Inside the side wall of a drone dock's cover hangs a metal plate, and cabin air could escape upward or downward behind it. This piece closes that gap. Distances x are from the dock's middle, y from the middle of the side, z from the ground.

The plate's top edge is folded inward: its upper face lies at z 355, starts at x 286.5, is flat to x 299, and rounds off into the plate's back at x 307. The wall's inner face is at x 316.5. The first millimetre of the fold must stay bare, since it presses on another seal. Foam corner pieces, whose tops are at z 359, begin at y ±244. Two leads, 5 and 4 mm thick, rise through the gap at x 313.5, y 112 and 128, and are laid in from the wall's side. It sees -30 to 50 °C and no load; 6,000 a year, one for each of a dock's two covers. In the opposite cover the leads rise at the same y, so the strip lies there turned over.

The gap is 9.5 mm wide and almost half a metre long, and a moulded wall is never quite straight, so the seal has to give. A strip of closed-cell EPDM foam, self-adhesive, does that and passes no water. It is 4 mm thick, which brings it level with the corner pieces.

The strip runs from x 288.5 to 318. It sticks to 10.5 mm of flat on the fold, bridges the gap, and is pressed 1.5 mm into the wall. At 489 mm long, it also pushes 0.5 mm into the corner piece at each end.

Each lead passes through a round hole, 4.5 mm for the thicker lead and 3.5 mm for the thinner, with a plain slit from it to the wall's edge, so no plug has to be threaded through. Open notches, exactly as wide as each lead, would leak: the foam would only touch the leads, and between each lead and the wall an opening of over 5 mm² would remain. The holes are centred at x 312.5, since at x 313.5 the thicker lead leaves only 0.5 mm for foam between itself and the wall. Here it leaves 1.5 mm, into which 3.25 mm of foam is squeezed; behind the thinner lead, 3.75 mm goes into 2 mm. That closes the way behind them. The leads' designer is asked to move both over by this 1 mm, where they still clear the plate by 3 mm or more. The model shows each slit 0.1 mm wide; in the die it is a single blade. An outline like this comes from a steel-rule die in one stroke, holes and slits included. The adhesive must face down in both covers, so half the strips are cut with the foam's adhesive side up, and half with it down.

The model, in FreeCAD:

```python
"""Stiffener seal. Closes the way behind the stiffener, which is the folded plate; two leads pass through slit holes in it. x and y are the brief's; z = 0 is the middle of the strip's thickness, at z 357 in the brief"""

import FreeCAD as App
import Part
from FreeCAD import Vector

Z = Vector(0, 0, 1)
COVER_X = 320
COVER_WALL = 3.5
STIFFENER_T = 4
STIFFENER_Y = 255
STIFFENER_EDGE = 286.5
STIFFENER_SEAL_T = 4
STIFFENER_END = STIFFENER_Y - 2 * STIFFENER_T - 3
LEAD_D = (5, 4)
LEAD_RISE_X = 313.5
LEAD_RISE_Y = (112, 128)
LEAD_HOLE_X = LEAD_RISE_X - 1  # leaves room for foam between lead and wall
LEAD_GRIP = 0.5  # by which a hole is tighter than its lead
LEAD_SLIT = 0.1  # only drawn: the die's blade takes no foam away

t, wall = STIFFENER_SEAL_T, COVER_X - COVER_WALL + 1.5
x0, y0 = STIFFENER_EDGE + 2, -STIFFENER_END - 0.5
strip = Part.makeBox(wall - x0, -2 * y0, t, Vector(x0, y0, -t / 2))
strip = strip.makeFillet(0.5, [e for e in strip.Edges if abs(e.Length - t) < 1e-6])

# Holes of the leads, and the slits through which these are laid in
for d, y in zip(LEAD_D, LEAD_RISE_Y):
    base = Vector(LEAD_HOLE_X, y, -t / 2)
    hole = Part.makeCylinder((d - LEAD_GRIP) / 2, t, base, Z)
    hole.rotate(base, Z, 180)  # keeps the cylinder's seam clear of the slit
    strip = strip.cut(hole)
for y in LEAD_RISE_Y:
    slit = Part.makeBox(wall + 1 - LEAD_HOLE_X, LEAD_SLIT, t, Vector(LEAD_HOLE_X, y - LEAD_SLIT / 2, -t / 2))
    strip = strip.cut(slit)

result = strip
Part.show(result)
```
